A clear cover closes the back of a robot's palm and comes off whenever a finger is changed. Datum: centre of the wrist face; x to the fingers, y to the thumb, z to the back.

- It continues the palm's skin. At x = 19, 41, 63, 85: half widths 29.3, 32.5, 38, 41.2; tops 29.3, 24, 17.5, 11.3; top corner radii 28.8, 21, 14, 9.
- Opening: x 22 to 80, down to z = 5. On the thumb's side its edge passes (22, 18.5, 22), runs 14° outward and leans 32°. A ledge, 2.5 wide, lies 1.5 under the skin.
- Rear catch: a wall at x = 24.5 with two notches, 0.5 deep and 8.6 wide, at y = ±5.5, z = 17.5. Their upper edge lies at z = 17.8.
- Front catch: a pocket, x 75.5 to 80.5, 8.6 wide, z 7.4 to 10.2.
- Prising notch: in the palm's skin under the cover's lower edge, x 25.5 to 31.5, y = -30, z 3.8 to 5.
- Wiring must be visible. No tools but a fingernail or blade. Two a year.

The cover must be clear, follow a double curve and snap in. Clear PETG does this and stands bending better than acrylic. Filament printing suits two a year, but it leaves the wall cloudy, and the wiring would show only as a blur. So the cover is printed solid, and both faces of its skin are rubbed smooth with fine wet paper and thinly varnished.

The skin is 1.42 mm thick, so it lies flush on the ledge with 0.08 mm to spare, and 0.2 mm is left round the edges. The sharp edge on the thumb's side is cut blunt, because it would chip; this opens the gap there to as much as 1 mm at the skin. The front corner by the little finger is left whole: no edge is sharp there, and a cut at y = -39.5 would plane the skin down to under 1 mm.

A tab, 8 mm wide and 1.4 thick, goes into the front pocket first. Then the rear edge is pressed down and two hooks snap into the wall's notches. Each hook is 8 mm wide, 1.8 thick and 9.3 long down to its barb's tip, and bends by 0.4 mm: 1.5 x 1.8 x 0.4 / 9.3² = 1.2 % strain, which PETG takes again and again. The barbs slope both ways, so that the cover can be prised off at the notch in the palm's skin.

The barbs' upper slope stands at 45° to the pull, from z = 17.3 at the barb's tip to 17.9 at the hook's face. Where it enters the wall it lies at 17.7, 0.1 mm under the notches' upper edge. Each hook presses on the wall with 12 N, so at a friction of 0.3 a straight pull of 2 x 12 x (0.3 + 1) / (1 - 0.3) = 45 N frees the cover, which a blade lifts easily. A slope only 0.3 mm high would stand at 63° and take 2 x 12 x (0.3 + 2) / (1 - 0.3 x 2) = 138 N, and at a friction of 0.5 the hooks would lock.

It is printed standing on its front edge. The layers then run along the hooks, which would snap between layers if it were printed flat. The hooks stick out level, 53 mm above the bed, so they and the tab are printed on support, which is broken away before the skin is rubbed smooth.

The model, in FreeCAD:

```python
"""Palm window."""

import math
import FreeCAD as App
import Part
from FreeCAD import Vector

COLLAR_R = 30
PALM_WALL = 2.5
WINDOW_T = 1.5
KNUCKLE_W = 83
PALM_ROWS = [(19, 29.3, 29.3, -29.3, 28.8, 28.8), (41, 32.5, 24, -24.5, 21, 21), (63, 38, 17.5, -17.5, 14, 10), (85, 41.2, 11.3, -11.3, 9, 3)]
WINDOW_X, WINDOW_Z, WINDOW_LEDGE = (22, 80), 5, 2.5
WINDOW_EDGE, WINDOW_FLARE, WINDOW_LEAN = (22, 18.5, 22), 14, 32  # on the thumb's side: a point, its angle in plan, and its lean, square to the skin
WINDOW_BLUNT = (26.2, 5)  # y and angle of an upright cut that blunts the edge on the thumb's side
HOOK_Y, HOOK_W, HOOK_T, HOOK_Z, HOOK_BARB, HOOK_PLAY = 5.5, 8, 1.8, 17.5, 0.6, 0.2  # two hooks hold the window's rear edge: 23 N presses it in, at 1.2 % strain, and 45 N frees it
TAB_W = 8
TAB_L = 4
TAB_T = 1.4
TAB_Z = 10


def palm_body(wall):
    """The palm between collar and knuckles, this far under its skin."""
    sections = []
    for x, half, top, bottom, r_top, r_bottom in PALM_ROWS:
        corners = [
            (1, -1, bottom + wall, r_bottom - wall, -45),
            (1, 1, top - wall, r_top - wall, 45),
            (-1, 1, top - wall, r_top - wall, 135),
            (-1, -1, bottom + wall, r_bottom - wall, 225),
        ]
        arcs = []
        for side_y, side_z, z, r, middle in corners:
            center = Vector(x, side_y * (half - wall - r), z - side_z * r)
            angles = [math.radians(middle + a) for a in (-45, 0, 45)]
            arcs.append([center + Vector(0, r * math.cos(a), r * math.sin(a)) for a in angles])
        edges = []
        for i, arc in enumerate(arcs):
            edges.append(Part.LineSegment(arcs[i - 1][2], arc[0]).toShape())
            edges.append(Part.Arc(*arc).toShape())
        sections.append(Part.Wire(edges))
    return Part.makeLoft(sections, True, False, False, 8)


def window_prism(inset):
    length = WINDOW_X[1] - WINDOW_X[0] - 2 * inset
    prism = Part.makeBox(length, 2 * KNUCKLE_W, COLLAR_R, Vector(WINDOW_X[0] + inset, -KNUCKLE_W, WINDOW_Z + inset))
    lean = App.Rotation(Vector(0, 0, 1), WINDOW_FLARE) * App.Rotation(Vector(1, 0, 0), 90 - WINDOW_LEAN)
    keep = Part.makeBox(400, 400, 200, Vector(-200, -200, inset))
    keep.Placement = App.Placement(Vector(*WINDOW_EDGE), lean) * keep.Placement
    return prism.common(keep)


RACK_X, TAB_X = WINDOW_X[0] + WINDOW_LEDGE, WINDOW_X[1] - WINDOW_LEDGE - TAB_L / 2


def window_hooks():
    """They hang in front of the wall at x = 24.5; each barb slopes both ways, for pressing in and prising off."""
    face, tip = RACK_X + HOOK_PLAY, RACK_X + HOOK_PLAY - HOOK_BARB
    top = PALM_ROWS[0][2] - PALM_WALL - 0.2
    profile = [(face + HOOK_T, top), (face, top), (face, HOOK_Z + 0.4), (tip, HOOK_Z + 0.4 - HOOK_BARB), (tip, HOOK_Z - 0.4), (face + 0.2, HOOK_Z - 2), (face + HOOK_T, HOOK_Z - 2)]
    hooks = []
    for s in (-1, 1):
        points = [Vector(x, s * HOOK_Y - HOOK_W / 2, z) for x, z in profile]
        hooks.append(Part.Face(Part.makePolygon(points + points[:1])).extrude(Vector(0, HOOK_W, 0)))
    return hooks


window = palm_body(0).cut(palm_body(WINDOW_T - 0.08))
window = window.common(window_prism(0.2))

blunt = Part.makeBox(400, 200, 400, Vector(-200, -200, -200))
blunt.Placement = App.Placement(Vector(WINDOW_X[1], WINDOW_BLUNT[0], 0), App.Rotation(Vector(0, 0, 1), WINDOW_BLUNT[1])) * blunt.Placement
window = window.common(blunt)

corner = Vector(TAB_X, -TAB_W / 2, TAB_Z - TAB_T)
tab = Part.makeBox(TAB_L, TAB_W, TAB_T, corner)
tab = tab.fuse(Part.makeBox(TAB_T, TAB_W, TAB_T + 2 * WINDOW_T, corner)).removeSplitter()

result = window.fuse(window_hooks() + [tab])
Part.show(result)
```
